A toy robot is switched on at its nose. The slide switch sits behind the wall, and this piece lets a finger work it from outside.

Datum: the wall's inner face, at the middle of its slot.
- Wall 1.5 mm thick; slot 10 mm long and 4.1 mm high.
- Switch lever: 2 mm wide, 1.5 mm high, its middle 2 mm above the slot's middle. It reaches to 0.55 mm from the wall.
- The switch's body begins 2.55 mm behind the wall.
- Travel 2 mm, 1 mm either side of the slot's middle.
- The slot must stay covered at both ends of travel.
- Finger push up to 10 N.
- The piece goes in from inside before the switch is lowered into place.
- 100,000 a year.

The finger and the lever are at different heights, so I join them with a plate behind the wall. The plate is 13 mm wide. Moved 1 mm aside, it still overlaps the slot's end by 0.5 mm. At 1.9 mm thick it fits between wall and switch, and being larger than the slot it cannot fall out.

The knob is 4.6 × 3.8 mm at its root, with 0.15 mm of play above and below, and stands 3.5 mm out of the wall. With 10 N at its tip, 5.4 mm from the plate, the root sees 54/13.4 = 4 MPa, which ABS carries easily.

A fork 2.3 mm wide, open at the top, takes the lever as the switch comes down. Injection moulding forms everything in one straight draw: knob on one side with 2° of draft, fork on the other.

The part in CadQuery (millimetres):

```python
"""Switch knob. The origin lies on the wall's inner face."""

import cadquery as cq

SWITCH_Z = 44.3
KNOB_Z = 42.3

lever = SWITCH_Z - KNOB_Z
base = cq.Workplane("XZ", origin=(0, 0.4, 0))  # extrudes toward -y

plate = base.center(0, (lever + 2 - 2.6) / 2).rect(13, lever + 2 + 2.6).extrude(-1.9)
grip = base.rect(4.6, 3.8).extrude(5.4, taper=2)
fork = base.center(0, lever + 1.5).rect(2.3, 5).extrude(-2.6)  # fork for the switch's lever

result = plate.union(grip).cut(fork)
```
